Lower half of a battery pack's shell; it slides on a UPS bay floor. 40,000 a year, 0 to 40 °C, UL 94 V-0. Datum: centre of the pack's cover, at the height of that floor, front toward -x, mm.

- Four blocks, 151 x 94 x 65, up to 1 over, taped down at z 2.5 and meeting at x -0.5. Terminal faces look to -y, at y 8.1 and -93.3; booted terminals stand 6.75 proud, from z 7. Two fuses on the near rear block's face stand 6 proud, x 25 to 45, z 5 to 50.
- Front face x -160. Leads leave above z 30, y -3 to 9.
- Cover's inside: y -102.8 and x 153.8 at z 3, with an 8.3 bevel across their corner, leaning in 0.5°. On +y it ends at z 30.9, outside y 103.8.
- Cover's barbs: x ±75, 14 long, catching at z 55.5. Its rear windows: y 25 and 80, 15.8 wide, z 29.1 to 34.9.
- Pull film underneath, 0.31 thick, 102 wide, 100 long from the front, centred on y 13.5, pulled with 110 N.
- Two 3.6 signal sleeves behind the front wall need holding near y 35.

PC-ABS V0, injection moulded, suits a V-0 box with this many stops. Walls are 1.2 mm, the floor 1.7, the draft 0.5°.

Pockets cored from outside stop the blocks at the front and near walls, 1.1 mm off their nominal faces, so oversize blocks fit and the wires keep a channel. Eight floor ribs, 6.9 mm wide with bevelled tops, part the rows. They end at z 6.7, just under the boots.

The ribs' width follows the boots, which need 6.75 mm when blocks run 1 mm over and the rows close up. Ribs of 6.1 would leave the boots to take the load, 0.65 too soon. The ribs run from y 0.2 to 7.1, and the near stops stand 95.2 from them, at y -95.0.

The near rear block has the least room. If both near blocks run 1 over, it ends at x 151.3, and the tray's rear bevel stops its lid at y -94.8, just as its back meets the ribs. That holds for a lid edge rounded by 1; a sharper one would jam, so the edge must be measured on the bought block.

Against those stops the near row's low boots reach y -101.75, about 1 mm past the inside of a plain near wall, and the lower fuse 0.3 past it. So the wall has three notches: one 30 wide from z 6 up behind each low boot, at x -128 and 127, and one 26 wide from z 4 up behind the fuses, at x 35. They are open at the rim, because closed windows would stop the boots on their way down, and they need no slide. The cover closes them and stays at least 0.5 clear of the boots. The ears keep 60 mm of wall or more between notches.

The near row has to sit 0.6 mm further toward -y than the brief puts it, with its terminal faces at y -93.9; at -93.3 its backs would stand 0.5 into the ribs. This is asked of the pack's designer. The cover's designer is asked for the same ribs, 6.9 wide from y 0.2 to 7.1, and for near stops moved 0.6 to y -95.0. Both must be agreed before the tray is made: with the cover's stops left at y -94.4, blocks more than 0.6 over would jam between them and the tray's ribs.

The rim is 42 mm high, and 30 on the far half where the leads leave. The far wall stands flush under the cover, since an overlap there would cost width.

Two ears rise to z 61 with windows for the cover's barbs, and two barbs on the rear rim enter the cover's windows. Both catch by 1.2 mm with 0.9 of vertical play, because the cover's height follows the blocks. One slide forms the ears' windows.

The film lies in a bed 0.45 deep, clear of the bay floor. Three staggered teeth leave gaps of about 2.2 mm that pinch the sleeves. The sprue's stub sits in a 0.7 mm well.

The model, in FreeCAD:

```python
"""Tray."""

import FreeCAD as App
import Part
from FreeCAD import Vector
from math import radians, sqrt, tan

LENGTH, WIDTH, HEIGHT = 315, 208, 70
WALL, EDGE_R, INSIDE_R = 1.2, 0.8, 0.5
FLOOR, PLAY = 1.7, 0.25
DRAFT, SHUT_OFF = 0.5, 3
SLOPE = tan(radians(DRAFT))
WELL_D = 8
WELL_H = 0.7
TRAY_GATE = (0, 4)
BLOCK_L = 151
BLOCK_H = 94
BLOCK_TOL, BLOCK_PLAY = 1, 0.2
CHANNEL, FAR_Y, JOINT_X = 8, 8.1, -0.5  # a wire channel lies before each row of lids
NEAR_Y = FAR_Y - CHANNEL - BLOCK_H
END_X, SLACK = JOINT_X - BLOCK_L - BLOCK_PLAY / 2, BLOCK_TOL + BLOCK_PLAY / 2
STOP_X, STOP_Y = END_X - SLACK, NEAR_Y - SLACK
RIB_X, RIB_T, RIB_H, RIB_LEAD = (7, 50, 100, 145), 1, 5, 2  # each side of the middle
COVER_L = 310
SKIRT_Z = 3
DENT_X = (-75, 75)
DENT_L = 36.5
BARB_L, BARB_H, BARB_LAND, BARB_OUT, SNAP_PLAY = 14, 4, 0.6, 1.45, 0.9
EAR_L, EAR_Z, CATCH_Z, REAR_SNAP_Y = 26, 61, 55.5, (25, 80)
TRAY_H, LOW_H, STEP_Y = 42, 30, -3
TRAY_X = COVER_L / 2 - WALL - PLAY - (TRAY_H - SKIRT_Z) * SLOPE
TRAY_Y, FRONT_X = TRAY_X - (COVER_L - WIDTH) / 2, COVER_L / 2 - LENGTH
FLUSH_Y = WIDTH / 2 - (LOW_H - SKIRT_Z) * SLOPE  # the far wall stands under the cover's, flush with it
FRONT_BEVEL, REAR_BEVEL = (6.2, 9.4), 7.8
FRONT_DENT_PITCH, FRONT_DENT_W, FRONT_DENT_H = 70, 51, 11
SIDE_DENT_X, SIDE_DENT_H = (-70, 76), 6.5
NOTCHES, NOTCH_R = ((-128, 30, 6), (35, 26, 4), (127, 30, 6)), 4  # middle, width and foot: boot, fuses, boot
MAZE_Y, MAZE_PITCH, MAZE_GAP, MAZE_H = 35, 8, 2.3, 28  # three teeth pinch the signal sleeves
MAZE_ROOT_R = 0.001  # at the foot of the fence; the draft widens it upward
FILM_Y = 13.5
TONGUE_W = 42
TONGUE_GAP = 18
FILM_LAP = 100
FILM_BED = 0.45
FILM_W = 2 * TONGUE_W + TONGUE_GAP


def skirt_y(z):
    """The inside of the cover's skirt at a height."""
    return WIDTH / 2 - WALL - (z - SKIRT_Z) * SLOPE


def drafted_block(x, y, z, length, width, height):
    """A block centred on x and y that stands on z and narrows upward."""
    sections = []
    for rise in (0, height):
        dx, dy = length / 2 - rise * SLOPE, width / 2 - rise * SLOPE
        corners = [(-dx, -dy), (dx, -dy), (dx, dy), (-dx, dy), (-dx, -dy)]
        sections.append(Part.makePolygon([Vector(x + a, y + b, z + rise) for a, b in corners]))
    return Part.makeLoft(sections, True, True)


def tray_form(wall=0, floor=0):
    """The tray as a solid; less its wall and floor, the room inside it."""
    corners = [
        Vector(x, y, TRAY_H)
        for x, y in (
            (FRONT_X, -TRAY_Y),
            (TRAY_X - REAR_BEVEL, -TRAY_Y),
            (TRAY_X, REAR_BEVEL - TRAY_Y),
            (TRAY_X, FLUSH_Y),
            (FRONT_X + FRONT_BEVEL[0], FLUSH_Y),
            (FRONT_X, FLUSH_Y - FRONT_BEVEL[1]),
        )
    ]
    outline = Part.makePolygon(corners + corners[:1])
    depth = TRAY_H - floor
    rim = outline.makeOffset2D(-wall, 2).Wires[0] if wall else outline
    foot = outline.makeOffset2D(-wall - depth * SLOPE, 2).Wires[0].translated(Vector(0, 0, -depth))
    form = Part.makeLoft([rim, foot], True, True)
    # Dents hold the blocks off the front and near walls, where the wires run
    front_dents = [
        drafted_block(
            STOP_X - WALL + wall - CHANNEL, side * FRONT_DENT_PITCH / 2, 0,
            2 * CHANNEL, FRONT_DENT_W + 2 * wall, FRONT_DENT_H + wall,
        )
        for side in (-1, 1)
    ]
    side_dents = [
        drafted_block(
            x, STOP_Y - WALL + wall - CHANNEL, 0,
            DENT_L + 2 * wall, 2 * CHANNEL, SIDE_DENT_H + wall,
        )
        for x in SIDE_DENT_X
    ]
    form = form.cut(front_dents).cut(side_dents)
    edges = [e for e in form.Edges if e.CenterOfMass.z < TRAY_H - 1]
    return form.makeFillet(INSIDE_R if wall else EDGE_R, edges)


def tray_step():
    """The room over the low far half of the tray, where the leads leave."""
    profile = Part.makePolygon([
        Vector(-LENGTH, STEP_Y, LOW_H),
        Vector(-LENGTH, STEP_Y + WIDTH, LOW_H),
        Vector(-LENGTH, STEP_Y + WIDTH, LOW_H + HEIGHT),
        Vector(-LENGTH, STEP_Y - HEIGHT * tan(radians(SHUT_OFF)), LOW_H + HEIGHT),
        Vector(-LENGTH, STEP_Y, LOW_H),
    ])
    return Part.Face(profile).extrude(Vector(2 * LENGTH, 0, 0))


def snap_windows(y, places, z, reach):
    """A window round each barb that stands on z, from a plane outward."""
    length, height = BARB_L + 2 * SNAP_PLAY, BARB_H + 2 * SNAP_PLAY
    return [
        Part.makeBox(length, reach, height, Vector(place - length / 2, y - reach, z - SNAP_PLAY))
        for place in places
    ]


def ear_windows():
    return snap_windows(-(TRAY_Y - WALL - PLAY), DENT_X, CATCH_Z - BARB_H, HEIGHT)


def ribs(z, height):
    # Ribs part the two rows of blocks by more than a booted terminal needs; their bevels lead the blocks in
    width = CHANNEL - SLACK
    shapes = []
    for x in RIB_X:
        for side in (-1, 1):
            rib = drafted_block(side * x, FAR_Y - BLOCK_TOL - width / 2, z, RIB_T, width, height)
            edges = [
                e for e in rib.Edges
                if e.BoundBox.XLength > RIB_T / 2 and e.CenterOfMass.z > z + height / 2
            ]
            shapes.append(rib.makeChamfer(RIB_LEAD, edges))
    return shapes


def gate_well(gate, z, wall=0):
    """A dish in a face at height z; with the wall, the swell behind it."""
    radius = WELL_D / 2 + wall
    return Part.makeCone(radius, radius - WELL_H, WELL_H, Vector(*gate, z + wall))


def rounded_outline(corners, z):
    """A closed outline through square corners, each given as x, y and radius."""
    edges = []
    points = [Vector(x, y, z) for x, y, _ in corners]
    ends = []
    for i, (_, _, radius) in enumerate(corners):
        corner = points[i]
        before = (points[i - 1] - corner).normalize() * radius
        after = (points[(i + 1) % len(points)] - corner).normalize() * radius
        ends.append((corner + before, corner + (before + after) * (1 - 1 / sqrt(2)), corner + after))
    for i, (start, middle, end) in enumerate(ends):
        if corners[i][2]:
            edges.append(Part.Arc(start, middle, end).toShape())
        edges.append(Part.LineSegment(end, ends[(i + 1) % len(ends)][0]).toShape())
    return Part.Wire(edges)


def signal_maze():
    # A fence on the far front dent; the sleeves wind between its tooth and two on the front wall
    wall_x, fence_x = FRONT_X + WALL, STOP_X - WALL
    tooth = fence_x - wall_x - MAZE_GAP + WALL / 2
    foot = FRONT_DENT_H + WALL / 2
    fence, near_tooth, far_tooth = [], [], []
    for z in (foot, MAZE_H):
        inset = (z - foot) * SLOPE
        half, tip_r = RIB_T / 2 - inset, RIB_T / 3 - inset
        front, back = fence_x + inset, fence_x + WALL - inset
        tip, root_r = fence_x + WALL / 2 - tooth + inset, MAZE_ROOT_R + inset
        end = 3 * MAZE_PITCH / 2 - inset
        fence.append(rounded_outline([
            (back, MAZE_Y - end, 0),
            (back, MAZE_Y + end, 0),
            (front, MAZE_Y + end, 0),
            (front, MAZE_Y + half, root_r),
            (tip, MAZE_Y + half, tip_r),
            (tip, MAZE_Y - half, tip_r),
            (front, MAZE_Y - half, root_r),
            (front, MAZE_Y - end, 0),
        ], z))
        start, stop = wall_x - WALL / 4 + inset, wall_x - WALL / 4 + tooth - inset
        for sections, side in ((near_tooth, -1), (far_tooth, 1)):
            y = MAZE_Y + side * MAZE_PITCH
            sections.append(rounded_outline([
                (start, y - half, tip_r),
                (stop, y - half, tip_r),
                (stop, y + half, tip_r),
                (start, y + half, tip_r),
            ], z))
    return [Part.makeLoft(sections, True, True) for sections in (fence, near_tooth, far_tooth)]


rim_x = TRAY_X - (TRAY_H - LOW_H) * SLOPE
tip_x = skirt_y(LOW_H) + (COVER_L - WIDTH) / 2 + BARB_OUT - PLAY
tray = tray_form().cut(tray_form(WALL, FLOOR)).cut(tray_step())

# Ears on the near rim take the cover's barbs
for x in DENT_X:
    ear = drafted_block(x, WALL / 2 - TRAY_Y, TRAY_H, EAR_L, WALL, EAR_Z - TRAY_H)
    edges = [
        e for e in ear.Edges
        if e.CenterOfMass.z > EAR_Z - WALL and e.CenterOfMass.y < WALL / 3 - TRAY_Y
    ]
    tray = tray.fuse(ear.makeChamfer(WALL / 3, edges))
tray = tray.cut(ear_windows())

# Notches, open at the rim, let the low boots and the fuses drop in past the near wall
for x, width, z in NOTCHES:
    lean = (HEIGHT - z) * tan(radians(SHUT_OFF))
    profile = Part.makePolygon([
        Vector(x - width / 2, STOP_Y, z),
        Vector(x + width / 2, STOP_Y, z),
        Vector(x + width / 2 + lean, STOP_Y, HEIGHT),
        Vector(x - width / 2 - lean, STOP_Y, HEIGHT),
        Vector(x - width / 2, STOP_Y, z),
    ])
    notch = Part.Face(profile).extrude(Vector(0, -2 * CHANNEL, 0))
    notch = notch.makeFillet(NOTCH_R, [e for e in notch.Edges if e.BoundBox.YLength > CHANNEL])
    tray = tray.cut(notch)

# Barbs on the rear rim catch in the cover's rear wall
for y in REAR_SNAP_Y:
    start = y - BARB_L / 2
    profile = Part.makePolygon([
        Vector(rim_x - WALL, start, LOW_H),
        Vector(tip_x, start, LOW_H),
        Vector(tip_x, start, LOW_H + BARB_LAND),
        Vector(rim_x - WALL / 3, start, LOW_H + BARB_H),
        Vector(rim_x - WALL + BARB_H * SLOPE, start, LOW_H + BARB_H),
        Vector(rim_x - WALL, start, LOW_H),
    ])
    tray = tray.fuse(Part.Face(profile).extrude(Vector(0, BARB_L, 0)))

tray = tray.fuse(ribs(FLOOR, RIB_H)).fuse(signal_maze()).fuse(gate_well(TRAY_GATE, 0, FLOOR))
tray = tray.cut(gate_well(TRAY_GATE, 0))

# Bed for the pull tab
tray = tray.cut(
    Part.makeBox(
        FILM_LAP + 1, FILM_W + 1, 2 * FILM_BED,
        Vector(FRONT_X - 0.5, FILM_Y - (FILM_W + 1) / 2, -FILM_BED),
    )
)

result = tray.removeSplitter()
Part.show(result)
```
